A small safety latch on the changer's rim keeps the lock plate from being knocked open. This is its housing. Datum: the flat on the robot body that it sits on, and the lock plate's underside.

The body offers an M3 thread at height 14 and a 3 mm dowel, 5 mm out, at height 7. The 4 mm plate turns just below that flat, its rim 0.2 mm beyond it. A 2.5 mm steel bolt runs radially at height 2.2, with a 3.1 mm tail from 15 mm out. A lug, 6 × 4.4 and 5.2 high, moves it from 9 mm out, 3 mm further, against a 4.2 mm spring that ends at 27. A fingertip draws the lug's slide underneath.

Hose fittings, 14 mm across, leave the rim 11.5 mm to either side, splayed 15°. The bolt may be pushed sideways with 75 N. 500 a year, used with oily fingers.

The hose fittings set the shape. At the rim their edges come within 4.7 mm of the centre line, so the first 11.5 mm of the housing is a neck only 6.5 mm wide. Farther out the fittings splay away and it grows to 9.5 mm, enough to hold between two fingers. A groove with a scoop under it in each side gives them grip.

The lug's pocket is 9 mm long for a 6 mm lug, so its ends stop the 3 mm stroke. A shallower pocket behind it takes the spring. The bolt's bore is 2.6 mm, and 3.2 mm for the tail. A 0.5 mm relief, 4.3 mm high, clears the plate's rim.

The dowel sits close above the bolt and takes the 75 N, while the M3 screw only clamps. It is milled from 6061: both sides, the pocket and both ends, each in a vise.

The part in build123d (millimetres):

```python
"""Latch housing."""

from math import cos, radians, sin, tan
from build123d import *

SLIP = 0.03
EDGE, FINE_EDGE = 0.3, 0.2
POINT = 140  # carbide drills
CLEAR = {3: 3.4, 5: 5.5, 6: 6.6}
HEAD_BORE = {3: 6, 5: 9.5}
SPARE = 0.5  # room beyond a dowel's free end
REAM_STOCK = 0.2
CORNER = 1.3  # inside corners of the pockets
LATCH_L, LATCH_W, LATCH_H, LATCH_ROUND = 33.5, 9.5, 19, 4
NECK_L, NECK_W = 11.5, 6.5
GRIP_FROM, GRIP_TO, GRIP_INSET, GRIP_W, GRIP_DEPTH, GRIP_FADE = 14.5, 14, 2, 1.6, 0.8, 3.5
LATCH_RELIEF, LATCH_RELIEF_H = 0.5, 4.3  # clears the plate's rim
BOLT_Z = 2.2
BOLT_BORE, TAIL_BORE = 2.6, 3.2
LATCH_TRAVEL = 3
LUG_AT, LUG_L, LUG_W, LUG_H, LUG_PLAY = 9, 6, 4.4, 5.2, 0.4
SPRING_ROOM_END, SPRING_ROOM_H = 27, 4.4
LATCH_SCREW = 3
LATCH_SCREW_Z = 14
LATCH_GRIP = 15
LATCH_PIN_D, LATCH_PIN_L, LATCH_PIN_Z, LATCH_PIN_DRILLED = 3, 10, 7, 6  # next to the bolt, whose load it takes
DOWN = (Align.CENTER, Align.CENTER, Align.MAX)


def polar(r, angle):
    return r * cos(radians(angle)), r * sin(radians(angle))


def facing(r, angle, z, side=0):
    """The mouth of a hole in an upright face at radius r."""
    out, across = Vector(*polar(1, angle)), Vector(*polar(1, angle + 90))
    return Plane(out * r + across * side + Vector(0, 0, z), x_dir=across, z_dir=out)


def hole(d, depth, point=None, mouth=0):
    """Cuts a hole at each current location, with a drill's point and a chamfered mouth if asked for."""
    Cylinder(d / 2, depth, align=DOWN, mode=Mode.SUBTRACT)
    if point:
        with Locations((0, 0, -depth)):
            Cone(0, d / 2, d / 2 / tan(radians(point / 2)), align=DOWN, mode=Mode.SUBTRACT)
    if mouth:
        Cone(d / 2, d / 2 + mouth, mouth, align=DOWN, mode=Mode.SUBTRACT)


def reamed(d, depth, drilled):
    hole(round(d) - REAM_STOCK, drilled, POINT)
    hole(d, depth, mouth=EDGE)


def grip_path():
    """Middle line of the finger groove in the latch's sides, as (x, z)."""
    x, z = LATCH_L - GRIP_INSET, LATCH_H - GRIP_INSET
    with BuildLine() as path:
        FilletPolyline((GRIP_FROM, z), (x, z), (x, GRIP_TO), radius=LATCH_ROUND - GRIP_INSET)
    return path.wire()


def grip_fade_ends():
    """Ends of the line from which the groove's floor rises to the side's face, as (x, z)."""
    return (GRIP_FROM, LATCH_H - GRIP_INSET), (LATCH_L - LATCH_ROUND, LATCH_H - GRIP_INSET)


def grip_fade(side):
    """The scoop under the finger groove, in the side that looks toward y = side."""
    (x0, z), (x1, _) = grip_fade_ends()
    with BuildPart() as scoop:
        for depth, drop in ((GRIP_DEPTH, 0), (0, GRIP_FADE)):
            with BuildSketch(Plane.XZ.offset(side * (depth - LATCH_W / 2))):
                with Locations(((x0 + x1) / 2, z - drop / 2)):
                    RectangleRounded(x1 - x0 + GRIP_W, GRIP_W + drop + FINE_EDGE, GRIP_W / 2 - 0.01)
        loft()
    return scoop.part


def latch_outline():
    with BuildSketch(Plane.XZ) as outline:
        Rectangle(LATCH_L, LATCH_H, align=(Align.MIN, Align.MIN))
        fillet(outline.vertices().sort_by_distance((LATCH_L, LATCH_H))[0], LATCH_ROUND)
    return outline.sketch


def latch_pockets():
    """End and depth of the lug's pocket, whose ends stop the slide, and of the spring's."""
    return (LUG_AT + LUG_L + LATCH_TRAVEL, LUG_H + LUG_PLAY), (SPRING_ROOM_END, SPRING_ROOM_H)


def latch_pocket(end):
    with BuildSketch() as pocket:
        with Locations((LUG_AT, 0)):
            RectangleRounded(end - LUG_AT, LUG_W + LUG_PLAY, CORNER, align=(Align.MIN, Align.CENTER))
    return pocket.sketch


with BuildPart() as housing:
    extrude(latch_outline(), LATCH_W / 2, both=True)
    with BuildSketch():
        with Locations((0, (NECK_W + LATCH_W) / 2), (0, -(NECK_W + LATCH_W) / 2)):
            RectangleRounded(2 * NECK_L, LATCH_W, (LATCH_W - NECK_W) / 2)
    extrude(amount=LATCH_H, mode=Mode.SUBTRACT)
    for y in (LATCH_W / 2, -LATCH_W / 2):
        with BuildSketch(Plane.XZ.offset(y)):
            SlotArc(grip_path(), GRIP_W)
        extrude(amount=GRIP_DEPTH, both=True, mode=Mode.SUBTRACT)
    for side in (1, -1):
        add(grip_fade(side), mode=Mode.SUBTRACT)
    Box(LATCH_RELIEF, LATCH_W, LATCH_RELIEF_H, align=(Align.MIN, Align.CENTER, Align.MIN), mode=Mode.SUBTRACT)
    for end, depth in latch_pockets():
        extrude(latch_pocket(end), depth, mode=Mode.SUBTRACT)
    with Locations(facing(LATCH_L, 0, BOLT_Z)):
        hole(BOLT_BORE, LATCH_L)
        hole(TAIL_BORE, LATCH_L - SPRING_ROOM_END + CORNER, mouth=FINE_EDGE)
    with Locations(facing(LATCH_L, 0, LATCH_SCREW_Z)):
        hole(CLEAR[LATCH_SCREW], LATCH_L)
        hole(HEAD_BORE[LATCH_SCREW], LATCH_L - LATCH_GRIP)
    with Locations(facing(0, 180, LATCH_PIN_Z)):
        reamed(LATCH_PIN_D + SLIP, LATCH_PIN_L / 2 + SPARE, LATCH_PIN_DRILLED + SPARE)

result = housing.part
```
